Right half of the pod of a 2 kg flying wing, 3,000 a year. In mm: x from the centre plane, y aft (nose at 10), z above the belly; pairs are y/z.

- Left half: four pegs, 8 tapering to 6.5, 6 long, at 22/54, 255/18, 291/113, 577/118.
- Wing root at x 70, y 180 to 554. Its fittings, centred at z 62: clip plate 42 x 20 at y 236, connector bracket 54 x 17 at 305, joint plate 78 x 17 at 385, spar sleeve 12 across at 405. Two foam keys on the wing, 11 long, enter the pod: 48 x 21 at 305/62 and 25 x 10 at 455/61.
- Battery tray (62 wide, y 109 to 255) and deck (70 wide, to 496): undersides at z 34.
- Payload shelf: 70 wide, 3 thick, y 419 to 491, underside at z 55, for 0.4 kg. Its rear end slides 6 into a lug on each wall.
- Hatches: y 88 to 253 and 330 to 453.
- Fin tongue: 9 thick, y 500 to 560, down to z 114.
- Motor cup: 48 across, from y 624, axis z 89.
- Camera: 19 cube, the middle of its front at 41/33, looking 42° down. GPS: 25 x 25 x 9, the middle of its underside at 44/60.

The battery weighs 0.42 kg and sees 4 g. It lands on grass.

A belly that lands on grass wants a thick, light, forgiving wall, so this is EPO bead foam with a nominal 9 mm wall. The mould parts on the centre plane. Cabin, ribs and seats open toward the seam, while hatch openings and wing seats open outward, so both sides draw straight. The ribs' sides are about 50 mm deep along the draw, and parallel sides would drag in the tool. So they have 1° of draft and thicken toward the wall, by up to 0.9 mm a side. Their tops stay level, because the plates lie on them. The ends of the hatch openings are about as deep and have 1° too, widening outward by about 1 mm at each end. The hatches' designer is asked to lean the hatches' ends by the same 1° on both sides of the centre plane, or their gap of 0.6 mm grows to about 1.6 mm at the sides. The left half's designer is asked for the same draft on ribs and openings, since the hatches must fit both halves.

Four ribs rise from the floor to z 34 and carry the plates. At 4 g the battery presses with 16.5 N on about 900 mm² of two ribs, counted over both halves, only 0.02 MPa. Two ribs have raised ends that enter notches in the plates and fix them lengthwise.

Between the hatches a bridge 77 mm long at the seam, about 75 mm at the sides, and 16 mm deep ties the sides together and gives the latches something to hold. At the tail about 3.4 mm of foam is left round the motor cup, and only about 2.5 mm outside the pocket for the tab on the cup's side.

The peg sockets are 0.1 mm wider and 0.5 mm deeper than the pegs, so the halves close on their faces and not on the peg tips. The rear socket sits at 567/116.5 and not at the brief's 577/118. At 577/118 the fin's fairing is only about 6.2 mm thick from the centre plane near the socket's tip, and the socket is 6.5 mm deep, so it would break out at the side. At 567/116.5 over 2 mm of foam is left all round. The left half's designer is asked to move the rear peg to the same place, 10 mm forward and 1.5 mm down; with the peg at 577/118 the halves can't close.

The part in build123d (millimetres):

```python
"""Right pod half. It is built as the left half, at positive x, and mirrored, so the result lies at negative x."""

import math
from functools import cache
from itertools import accumulate
from build123d import *

GLUE = 0.1  # bond line round a fitting
SEAM = 0.2  # gap beside a foam piece that is let in
POD_ROWS = [
    (0, 62, 0, 121, 2.0, 2.0),
    (100, 61, 0, 121, 2.3, 2.9),
    (250, 58, 0, 121, 2.6, 3.2),
    (400, 55, 0, 121, 2.6, 3.2),
    (470, 52, 11, 120, 2.6, 2.9),
    (550, 45, 35, 119, 2.3, 2.4),
    (600, 36.5, 51, 118, 2.1, 2.1),
    (645, 27.5, 61.5, 116.5, 2.0, 2.0),
]
POD_STATIONS = [10.3, 11.5, 14, 18, 24, 32, 42, 54, 68, 85, 105, 129, 157, 189, 224, 260, 300, 340, 380, 420, 455, 490, 520, 550, 575, 600, 623, 645]
NOSE_Y, NOSE_Z = 10, 52
NOSE_SIDE, NOSE_BELLY, NOSE_BACK = 100, 130, 232  # lengths of the nose's three ellipses
POD_WALL = 9
POD_DRAFT = 1  # degrees, on the ribs' sides and the ends of the hatch openings
ROOM_FROM, ROOM_TO = 54, 628
DECK_Z = 34
DECK_RIBS = [(118, 128), (244, 266), (366, 376), (470, 482)]
LEAD_LUGS, LUG_X, LUG_Z, LUG_SLIT = ((130, 140), (198, 208)), 44, 60, 2.2  # pinch the leads from the nose
KEEPERS, KEEPER_IN = (DECK_RIBS[0], DECK_RIBS[2]), 4  # ribs whose ends rise into notches of the tray and the deck
PEGS, PEG = [(22, 54), (255, 18), (291, 113), (567, 116.5)], (8, 6.5, 6)  # set the halves to each other: y and z; root, tip, length
BRIDGE_UNDER = 105
BELLY_SLOTS = [(72, 92, 8), (522, 546, 3)]  # from, to, half width: air inlet, drain
SCOOP_Y, SCOOP_Z = 612, 85
HATCHES = {"front": (88, 253, 77, 93, 43, 93), "rear": (453, 330, 100, 101, 36, 112)}
HATCH_CORNER = 8
HATCH_TONGUE = (22, 12, 7)
NOTCH_LONG, NOTCH_DEEP = 26, 4
FIN_ROWS = [(127, 480, 594, 21), (167, 516, 608, 17), (203, 548, 621, 13), (212, 561, 624, 11.5), (218, 585, 627, 9), (224, 618, 630, 4)]
FAIRING_ROWS = [(106, 455, 618, 58), (117, 459, 605, 42), (122, 470, 598, 29), (127, 478, 595, 23)]
FIN_TONGUE = (500, 560, 9, 13)  # from, to, thickness, depth
ROOT_X, CUFF_X, TIP_X = 70, 460, 683
WING_ROWS = [(ROOT_X, 180, 60, 21, 16), (CUFF_X, 392, 68, 16, 11.5), (TIP_X, 548, 76, 11, 7.5)]
CHORD_STEPS = (0, 0.02, 0.07, 0.16, 0.31, 0.5, 0.7, 0.87, 1)
BULGE = (0, 0.31, 0.58, 0.83, 1, 0.9, 0.59, 0.24, 0)
CUFF_STEP = [(-11, -4), (-11, -2.5), (-10, -0.5), (-7, 1.2), (-2, 0.8)]
HINGE_Y, TRAIL_Y, TRAIL_Z = (501, 706), (554, 753), (61.5, 75.5)  # at the root and at the tip
TRAIL_THICK, TAIL_FALL, TAIL_WEDGE, FLAT_AHEAD = 3, 0.09, 0.15, 22
HINGE_GAP, HINGE_BEVEL = 2.4, 3.2
ROOT_Z = 62
CLIP_Y, PLUG_Y, PLATE_Y, SPAR_Y, TONGUE_Y = 236, 305, 385, 405, 370
KEY_LONG = 11
ROOT_KEYS = [(PLUG_Y, ROOT_Z, 48, 21), (455, 61, 25, 10)]  # y, z, length, height
SLEEVE_D = 12
PLATE, BOSS, BOSS_D = (78, 17), 14, 15.6
LEAD_IN = 1.2
CLIP = (42, 20)
PRONG_LONG = 14
WALL = 2
DE9_FLANGE = (30.8, 12.5)
DE9_MATED = 6.3
DE9_FLOAT = 0.4
BRACKET, BRACKET_POST = (54, 17), (5.2, 12)  # a plate behind the foam, with two posts for the connector's screws
SOCKET_X = ROOT_X - KEY_LONG - DE9_MATED - 1
LATCH_TOP = 121.4
CATCH = (16, 12, 5)
THRUST_Z, TAIL_Y = 89, 650
MOUNT_D = 48
MOUNT_LONG = 26
MOUNT_TAB = (12, 3.5)
PLY = 3
TRAY = (62, 146)
DECK_HALF = 35
SHELF = (70, 72)
SHELF_Y = 455
SHELF_STANDOFF = 18
SHELF_LUG, SHELF_IN = (21, 31, 16), 6  # its rear end slides into a lug on each wall: x of the ledge and of the lip, length; how far it goes in
GPS, GPS_Y, GPS_Z = (25, 25, 9), 44, 60
CAMERA_AT, CAMERA_TILT, CAMERA = (0, 41, 33), 42, 19


def between(a, b, t):
    return a + (b - a) * t


def along_span(pair, x):
    return between(*pair, (x - ROOT_X) / (TIP_X - ROOT_X))


def tail_top(x, y):
    """Height of the flat upper skin behind the wing's curve."""
    return along_span(TRAIL_Z, x) + TAIL_FALL * (along_span(TRAIL_Y, x) - y)


def tail_bottom(x, y):
    return tail_top(x, y) - TRAIL_THICK - TAIL_WEDGE * (along_span(TRAIL_Y, x) - y)


def hinge_point(x, behind=0.0):
    y = along_span(HINGE_Y, x) + behind
    return Vector(x, y, tail_top(x, y))


def smooth(rows, at):
    """The row whose first size is at, on a curve that passes through the given rows and never overshoots them."""
    rates = [[(v - u) / (b[0] - a[0]) for u, v in zip(a, b)] for a, b in zip(rows, rows[1:])]
    slopes = [rates[0], *([2 * p * q / (p + q) if p * q > 0 else 0 for p, q in zip(a, b)] for a, b in zip(rates, rates[1:])), rates[-1]]
    k = max(i for i in range(len(rows) - 1) if rows[i][0] <= at)
    h = rows[k + 1][0] - rows[k][0]
    t = (at - rows[k][0]) / h
    return [(1 + 2 * t) * (1 - t) ** 2 * a + t * (1 - t) ** 2 * h * p + t * t * (3 - 2 * t) * b + t * t * (t - 1) * h * q
            for a, b, p, q in zip(rows[k], rows[k + 1], slopes[k], slopes[k + 1])]


def even(rows, count, sizes):
    """More rows, at even steps in the sizes with these indices: a loft through uneven sections bulges."""
    run = [0, *accumulate(math.hypot(*(b[k] - a[k] for k in sizes)) for a, b in zip(rows, rows[1:]))]
    return [smooth([(s, *row) for s, row in zip(run, rows)], run[-1] * k / (count - 1))[1:] for k in range(count)]


def rectangle(u0, u1, v0, v1):
    return [(u0, v0), (u1, v0), (u1, v1), (u0, v1)]


def centred(u, v, wide, high, grow=0.0):
    return rectangle(u - wide / 2 - grow, u + wide / 2 + grow, v - high / 2 - grow, v + high / 2 + grow)


def prism(outline, plane, start, end, radius=0.0, draft=0.0):
    """An outline on a plane, drawn from start to end along its normal; draft widens it toward end."""
    with BuildPart() as block:
        with BuildSketch(plane.offset(start)) as sketch:
            Polygon(*outline, align=None)
            if radius:
                fillet(sketch.vertices(), radius)
        face, way = sketch.sketch.face(), plane.z_dir * (end - start)
        extrude(face if face.normal_at().dot(way) > 0 else -face, amount=way.length, taper=-draft)
    return block.part


def flared(outline, radius):
    """Four corners, lower side first, drawn from the seam outward; the two ends widen by the draft, the lower and upper sides stay level."""
    a, b, c, d = (Vector(*corner) for corner in outline)
    with BuildPart() as block:
        for x in (-3, 80):
            t = (x + 3) * math.tan(math.radians(POD_DRAFT)) / abs(b.X - a.X)
            with BuildSketch(Plane.YZ.offset(x)) as sketch:
                Polygon(between(a, b, -t), between(a, b, 1 + t), between(d, c, 1 + t), between(d, c, -t), align=None)
                fillet(sketch.vertices(), radius)
        loft(ruled=True)
    return block.part


def round_bar(start, way, length, d, d_end=None):
    plane = Plane(start, z_dir=way)
    return Solid.make_cone(d / 2, d_end / 2, length, plane) if d_end else Solid.make_cylinder(d / 2, length, plane)


def closed(curve, *corners):
    """A section: a curve, closed through corners."""
    points = [curve @ 1, *corners, curve @ 0]
    return Wire([curve, *(Edge.make_line(a, b) for a, b in zip(points, points[1:]))])


def nose_curve(upper, lower):
    """One spline from the upper tail round the leading edge to the lower tail."""
    roots = [math.sqrt(s) for s in CHORD_STEPS]
    return Edge.make_spline(upper[::-1] + lower[1:], parameters=[1 - r for r in roots[::-1]] + [1 + r for r in roots[1:]])


def streamline(lead, trail, across, thick, tail=TRAIL_THICK):
    """A symmetric section from lead to trail; across is the way of its thickness."""
    sides = [[lead + (trail - lead) * s + across * side * (b * (thick - tail / 3) + s * tail) / 2 for s, b in zip(CHORD_STEPS, BULGE)] for side in (1, -1)]
    return closed(nose_curve(*sides))


def mirrored(left):
    with BuildPart() as right:
        add(left)
        mirror(about=Plane.YZ, mode=Mode.REPLACE)
    return right.part


CAMERA_VIEW = Plane(CAMERA_AT, (1, 0, 0), (0, -math.cos(math.radians(CAMERA_TILT)), -math.sin(math.radians(CAMERA_TILT))))
DECK_TOP = DECK_Z + PLY
SHELF_Z = DECK_TOP + SHELF_STANDOFF


def wing_points(row, cuff=False):
    """Points of the upper and the lower skin, from the leading edge back."""
    x, lead_y, lead_z, rise, belly = row
    low_y = along_span(HINGE_Y, x) - HINGE_GAP / 2 - HINGE_BEVEL
    lead, ends = Vector(x, lead_y, lead_z), (hinge_point(x, -FLAT_AHEAD), Vector(x, low_y, tail_bottom(x, low_y)))
    skins = [[lead + (end - lead) * s + Vector(0, 0, b * high) for s, b in zip(CHORD_STEPS, BULGE)] for end, high in zip(ends, (rise, -belly))]
    for k, (forward, up) in enumerate(CUFF_STEP if cuff else []):
        skins[0][k] += Vector(0, forward, up)
        skins[1][k] += Vector(0, forward, CUFF_STEP[0][1] * (1 - k / 4))
    return skins


def full_section(row, x=None, forward=0.0, swell=0.0):
    """The whole section to the trailing edge, for the pod's wing seat."""
    at, trail = row[0], along_span(TRAIL_Y, row[0])
    upper, lower = wing_points((at, row[1] - forward, row[2], row[3] + swell, row[4] + swell))
    wire = closed(nose_curve(upper, lower), Vector(at, trail, tail_bottom(at, trail)), Vector(at, trail, tail_top(at, trail)))
    return wire if x is None else wire.moved(Location((x - at, 0, 0)))


def pod_size(y):
    """Half width, belly, back and fullness at y: a smooth curve through the rows, rounded off by the nose."""
    _, half, belly, back, above, below = smooth(POD_ROWS, y)
    nose = lambda long: math.sqrt(1 - max(1 - (y - NOSE_Y) / long, 0) ** 2)
    return half * nose(NOSE_SIDE), between(NOSE_Z, belly, nose(NOSE_BELLY)), between(NOSE_Z, back, nose(NOSE_BACK)), above, below


def pod_section(y, wall):
    half, belly, back, above, below = pod_size(y)
    wide, high, points = half - wall, (back - belly) / 2 - wall, []
    for k in range(24):
        c, s = -math.cos(math.radians(15 * k)), math.sin(math.radians(15 * k))
        n = above if s > 0 else below
        r = (abs(c) ** n + abs(s) ** n) ** (-1 / n)
        points.append(Vector(wide * r * c, y, (back + belly) / 2 + high * r * s))
    return Wire([Edge.make_spline(points, periodic=True, parameters=list(range(25)))])


@cache
def pod_skin(wall=0):
    """The pod's outside, or the room inside a wall."""
    stations = [ROOM_FROM, *(y for y in POD_STATIONS if ROOM_FROM < y < ROOM_TO - 10), ROOM_TO] if wall else POD_STATIONS
    return Solid.make_loft([pod_section(y, wall) for y in stations])


def fin_loft(rows, count, tail):
    return Solid.make_loft([streamline(Vector(0, lead, z), Vector(0, trail, z), Vector(1, 0, 0), thick, tail) for z, lead, trail, thick in even(rows, count, (0, 1))])


def hatch_opening(hatch):
    """The left half of the opening, cut across the pod above the ledge; its ends widen outward, so that it draws."""
    y0, y1, z0, z1 = HATCHES[hatch][:4]
    return flared([(y0, z0), (y1, z1), (y1, 150), (y0, 150)], HATCH_CORNER)


def ledge_middle(hatch):
    y0, y1, z0, z1 = HATCHES[hatch][:4]
    return (y0 + y1) / 2, (z0 + z1) / 2


@cache
def pod_body():
    """The left half, solid, with the wing seat and the fin's fairing."""
    root = WING_ROWS[0]
    with BuildPart() as seat:
        loft([Face(full_section(root)), Face(full_section(root, 30, forward=26, swell=2.5))], ruled=True)
        add(prism([(ROOT_X + 1, HINGE_Y[0] - 9), (ROOT_X + 1, TRAIL_Y[0] + 9), (ROOT_X - 7, TRAIL_Y[0] + 9)], Plane.XY, 40, 80), mode=Mode.SUBTRACT)
    with BuildPart() as pod:
        add(pod_skin())
        add(fin_loft(FAIRING_ROWS, 7, 4))
        add(seat.part)
        split(bisect_by=Plane.YZ)
    return pod.part


@cache
def pod_room():
    """The cabin, with its ribs and their keepers, the lugs for the leads and the shelf, and the pads under the bridge and the connector."""
    ledge, lip, long = SHELF_LUG
    lug = SHELF_Y + SHELF[1] / 2 - SHELF_IN
    with BuildPart() as room:
        add(pod_skin(POD_WALL))
        add(prism(centred(PLUG_Y, ROOT_Z, *BRACKET, 4), Plane.YZ, SOCKET_X - BRACKET_POST[1] - WALL, 70, 2), mode=Mode.SUBTRACT)
        add(prism(rectangle(lug, lug + long, SHELF_Z - 9, SHELF_Z), Plane.YZ, ledge, 70), mode=Mode.SUBTRACT)
        add(prism(rectangle(lug, lug + long, SHELF_Z, SHELF_Z + PLY + 7), Plane.YZ, lip, 70), mode=Mode.SUBTRACT)
        for (start, end), half in zip(KEEPERS, (TRAY[0] / 2, DECK_HALF)):
            add(prism(rectangle(start + 2, end - 2, DECK_Z - 2, DECK_TOP + 2), Plane.YZ, half - KEEPER_IN, 70), mode=Mode.SUBTRACT)
        for start, end in LEAD_LUGS:
            add(prism(rectangle(start, end, LUG_Z - 7, LUG_Z + 7), Plane.YZ, LUG_X, 70), mode=Mode.SUBTRACT)
        for start, end in DECK_RIBS:
            add(flared(rectangle(start, end, -5, DECK_Z), 2), mode=Mode.SUBTRACT)  # thicker toward the wall, so that the core draws
        add(prism(rectangle(HATCHES["front"][1], HATCHES["rear"][1], BRIDGE_UNDER, 130), Plane.YZ, -70, 70), mode=Mode.SUBTRACT)
        for y0, y1, *_, roof in HATCHES.values():
            # Cheeks beside the hatch's tongue, as deep as it; they run out to the wall, so that the core draws
            add(prism(rectangle(y0, y0 - math.copysign(HATCH_TONGUE[1] + 1.5, y1 - y0), roof - HATCH_TONGUE[2], 130), Plane.YZ, -70, 70), mode=Mode.SUBTRACT)
        split(bisect_by=Plane.YZ.offset(-2))
    return room.part


def from_seam(outline, depth, radius=0.0):
    """A pocket that opens to the centre plane."""
    return prism(outline, Plane.YZ, depth, -2, radius)


@cache
def pod_pockets():
    """All that is sunk into the half from the centre plane."""
    pockets = [pod_room()]
    for hatch, (y0, y1, z0, z1, edge, roof) in HATCHES.items():
        way, (y, z) = math.copysign(1, y1 - y0), ledge_middle(hatch)
        wide, long, thick = HATCH_TONGUE
        near, far = y0 + way * HATCH_CORNER, y1 - way * HATCH_CORNER
        pockets += [
            from_seam([(near, z0 - 18), (far, z1 - 18), (far, z1 + 4), (near, z0 + 4)], edge),
            from_seam(centred(y, z - 4, NOTCH_LONG, 24), edge + NOTCH_DEEP),
            from_seam(rectangle(y0 - way * (long + 1.5), y0 + way * 2, roof - 14, roof), wide / 2 + SEAM),
            from_seam(rectangle(y1 - way * 2, y1 + way * (CATCH[2] + GLUE), LATCH_TOP - CATCH[1], 130), CATCH[0] / 2 + GLUE),
        ]
    y0, y1, thick, deep = FIN_TONGUE
    pockets += [from_seam(rectangle(y0 - GLUE, y1 + GLUE, FIN_ROWS[0][0] - deep - SEAM, 135), thick / 2 + GLUE)]
    pockets += [from_seam(centred((a + b) / 2, LUG_Z, b - a + 2, LUG_SLIT), LUG_X + 8) for a, b in LEAD_LUGS]
    pockets += [from_seam(rectangle(SHELF_Y, SHELF_Y + SHELF[1] / 2 + SEAM, SHELF_Z, SHELF_Z + PLY + SEAM), SHELF[0] / 2 + 0.5)]
    pockets += [from_seam(centred(PLUG_Y, ROOT_Z, *BRACKET, GLUE), SOCKET_X - BRACKET_POST[1])]
    pockets += [from_seam(rectangle(a, b, pod_size(a)[1] - 12, pod_size(b)[1] + 18), half, 2) for a, b, half in BELLY_SLOTS]
    pockets += [from_seam(centred(GPS_Y, GPS_Z + GPS[2] / 2, *GPS[1:]), GPS[0] / 2 + GLUE)]
    # The motor mount's seat, with a pocket for its tab
    start, flare = TAIL_Y - MOUNT_LONG, 2 * math.tan(math.radians(1))
    cone = round_bar((0, start, THRUST_Z), (0, 1, 0), MOUNT_LONG, MOUNT_D + MOUNT_LONG * flare + GLUE, MOUNT_D + GLUE)
    pockets += [cone.split(Plane.YZ.offset(-2)), from_seam(centred(start + 1.25, THRUST_Z, 2.5, MOUNT_TAB[0], GLUE), MOUNT_D / 2 + MOUNT_TAB[1] + SEAM)]
    # The camera's seat and its view through the chin
    side = Plane(CAMERA_AT, CAMERA_VIEW.z_dir, (1, 0, 0))
    view = round_bar(CAMERA_VIEW.origin, CAMERA_VIEW.z_dir, 26, 15, 26)
    return pockets + [prism(rectangle(-CAMERA - 10, 0, -CAMERA / 2, CAMERA / 2), side, CAMERA / 2, -2), view.split(Plane.YZ.offset(-2))]


@cache
def pod_side_cuts():
    """All that is sunk into the half from outside: hatch openings, seats for the wing's fittings and the motor's air scoop."""
    sunk = lambda y, z, size, deep, radius=0.0: prism(centred(y, z, *size, GLUE), Plane.YZ, ROOT_X - deep, ROOT_X + 3, radius)
    with BuildPart() as scoop:
        for x, ahead, long, high in ((14, -1, 7, 6), (31, 1, 9, 7.5), (54, 24, 36, 13)):
            with BuildSketch(Plane.YZ.offset(x)):
                with Locations((SCOOP_Y - ahead, SCOOP_Z)):
                    Ellipse(long, high)
        loft(ruled=True)
    return [
        *(hatch_opening(hatch) for hatch in HATCHES),
        scoop.part,
        *(sunk(y, z, (wide + 0.8, high + 0.8), KEY_LONG + SEAM, 1.5) for y, z, wide, high in ROOT_KEYS),
        *(prism(centred(y, z, wide, high, 0.4), Plane.YZ, ROOT_X - 2 * LEAD_IN, ROOT_X + 1, 1.5, 30) for y, z, wide, high in ROOT_KEYS),
        sunk(PLUG_Y, ROOT_Z, [size + 2 * DE9_FLOAT for size in DE9_FLANGE], ROOT_X - SOCKET_X + BRACKET_POST[1] + 1),
        sunk(CLIP_Y, ROOT_Z, CLIP, WALL, 3),
        sunk(CLIP_Y, ROOT_Z, (15, 12), PRONG_LONG + 1.5),
        sunk(PLATE_Y, ROOT_Z, PLATE, 3, 3),
        sunk(TONGUE_Y, ROOT_Z, (30, 2.4), 14 + GLUE),
        round_bar((ROOT_X - BOSS - GLUE, SPAR_Y, ROOT_Z), (1, 0, 0), BOSS, BOSS_D + GLUE),
        round_bar((38, SPAR_Y, ROOT_Z), (1, 0, 0), 30, SLEEVE_D + GLUE),
    ]


@cache
def pod_half():
    with BuildPart() as half:
        add(pod_body())
        add(pod_pockets(), mode=Mode.SUBTRACT)
        add(pod_side_cuts(), mode=Mode.SUBTRACT)
    return half.part


def pegs(way, play=0.0):
    """Cones on the centre plane, which point along way in x."""
    root, tip, long = PEG
    return [round_bar((0, y, z), (way, 0, 0), long + 5 * play, root + play, tip + play) for y, z in PEGS]


with BuildPart() as half:
    add(mirrored(pod_half()))
    add(pegs(-1, GLUE), mode=Mode.SUBTRACT)

result = half.part
```
